We need a piece to join two frame members of different section, end to end, inside the side panel of a tracked mower. It also has to keep water and grass out of the larger one.

The larger member is a square tube, 50 × 50 × 3 mm, lying flat against the panel. The smaller is a rail 40 wide and 20 high with 2 mm walls. It starts 8 mm in from the panel, and its underside is level with the tube's. The 8 mm motor plate, welded to the panel, fills that gap; it ends against your piece, and reaches from 8 mm below the tube's top to below its underside. The rail is cut to suit your piece. Both are mild steel and are joined to the frame before it is coated.

The track drive sends up to 153 N m through the joint, in both directions. There is 30 mm free below the tube; nothing may stand above the tube's top, which is a window sill.

The rail's upper wall meets the joint 30 mm below the tube's upper wall, so the load has to cross a plate in bending. I use 5 mm S235, thicker than either member's wall, cut flat by laser and welded to both members and the panel.

It is 50 mm wide, like the tube, and 56 mm high. The extra 6 mm hangs below. Tube and rail share one underside, and without that ledge there would be no face for a weld under the rail. With it the rail can be welded underneath too. The rail's outer side lies against the motor plate, where no torch reaches, so the rail is welded to my piece on three sides, and to the motor plate along its length. On the inner side the rail stops 2 mm short of the plate's edge.

The two inner corners are rounded to 5 mm. The two at the panel stay square, so the edge meets the panel over its full height. The motor plate hides most of that seam: the piece is welded to the panel at its top and foot, and to the motor plate above the rail. The plate closes the tube's end completely.

CAD program (FreeCAD, mm):

```python
"""Tube cap. Closes the side tube, and gives the motor rail a face to be welded to on three sides. Drawn inward from the panel's inner face, and up from the ground."""

import math

import FreeCAD as App
import Part
from FreeCAD import Vector

SILL_Z = 320  # foot of the windows, top of the frame tubes
TUBE = 50
TUBE_R = 5
TUBE_CAP_T, TUBE_CAP_DROP = 5, 6

foot = SILL_Z - TUBE - TUBE_CAP_DROP
z = -TUBE_CAP_T / 2
bend = TUBE_R * (1 - math.sqrt(0.5))  # from a corner's sides to the middle of its arc

outline = Part.Wire([
    Part.LineSegment(Vector(0, foot, z), Vector(TUBE - TUBE_R, foot, z)).toShape(),
    Part.Arc(
        Vector(TUBE - TUBE_R, foot, z),
        Vector(TUBE - bend, foot + bend, z),
        Vector(TUBE, foot + TUBE_R, z),
    ).toShape(),
    Part.LineSegment(Vector(TUBE, foot + TUBE_R, z), Vector(TUBE, SILL_Z - TUBE_R, z)).toShape(),
    Part.Arc(
        Vector(TUBE, SILL_Z - TUBE_R, z),
        Vector(TUBE - bend, SILL_Z - bend, z),
        Vector(TUBE - TUBE_R, SILL_Z, z),
    ).toShape(),
    Part.LineSegment(Vector(TUBE - TUBE_R, SILL_Z, z), Vector(0, SILL_Z, z)).toShape(),
    Part.LineSegment(Vector(0, SILL_Z, z), Vector(0, foot, z)).toShape(),
])

result = Part.Face(outline).extrude(Vector(0, 0, TUBE_CAP_T))
Part.show(result)
```
